A stepper motor drives a toothed belt under a roller conveyor. This part hangs the motor from the conveyor's side rail.

- Two M6 screws come through the rail, 44 mm apart on a level line. Take that line and the rail's inner face as datums.
- The motor's flange faces up, 58 mm below the screw line. Its shaft stands upright, 37.5 mm from the rail.
- Motor: 57 mm square, 38.1 mm pilot, four 5.1 mm holes on a 47.14 mm square, 0.7 kg.
- The motor is offered up from below with its pulley already fitted. The pulley is 36 mm over its flanges.
- The belt runs 24 mm above the motor's flange and pulls straight away from the rail with up to 150 N.
- Rollers turn above it; their end collars come down to 23 mm above the screw line.
- There is no room for loose nuts. Quantity: 120 a year.

The motor needs a level shelf and the rail an upright face, so I cut a 70 mm length from 70 x 70 x 6 mm aluminium angle. The upright leg ends 12 mm above the screw line, well under the rollers.

The shelf has a 38.3 mm hole, 37.5 mm from the rail. It locates the motor's pilot and also lets the 36 mm pulley through, so motor and pulley go in as one. This hole is milled, because it sets the shaft's position. Around it are four M4 threads on the 47.14 mm square. Two M6 threads in the upright leg take the rail screws, so no nuts are needed.

The belt pulls 34 mm below the screw line: 150 N x 34 mm = 5.1 N m. Across the 70 x 6 mm leg, less its two holes, that gives about 15 MPa. A thinner leg would hold, but 6 mm also gives the M6 screws six turns of thread.

The part in CadQuery (millimetres):

```python
"""Centring motor angle. Y = 0 is the rail's inner face; Z = 0 is the underside of the shelf, 58 mm below the screw line."""

import cadquery as cq

RAIL_IN = 427.5
TIE_Z = 838
CENTRING_Y = 390
SHELF_ANGLE, SHELF_ANGLE_T, SHELF_ANGLE_Z, SHELF_ANGLE_BOLTS = 70, 6, 780, 44
NEMA23 = (57, 56, 47.14, 38.1, 8, 21)


def angle(leg, t, width):
    """A cut of equal angle along X, its legs toward +Y and +Z."""
    return (
        cq.Workplane("YZ")
        .polyline([(0, 0), (leg, 0), (leg, t), (t, t), (t, leg), (0, leg)])
        .close()
        .extrude(width / 2, both=True)
    )


def shelf_angle():
    return (
        angle(SHELF_ANGLE, SHELF_ANGLE_T, SHELF_ANGLE)
        .copyWorkplane(cq.Workplane("XZ", origin=(0, 0, TIE_Z - SHELF_ANGLE_Z)))
        .rarray(SHELF_ANGLE_BOLTS, 1, 2, 1)
        .circle(6 / 2)
        .cutBlind(-SHELF_ANGLE_T)
    )


result = (
    shelf_angle()
    .copyWorkplane(cq.Workplane("XY", origin=(0, RAIL_IN - CENTRING_Y, 0)))
    .circle((NEMA23[3] + 0.2) / 2)
    .cutBlind(SHELF_ANGLE_T)
    .rarray(NEMA23[2], NEMA23[2], 2, 2)
    .circle(4 / 2)
    .cutBlind(SHELF_ANGLE_T)
)
```
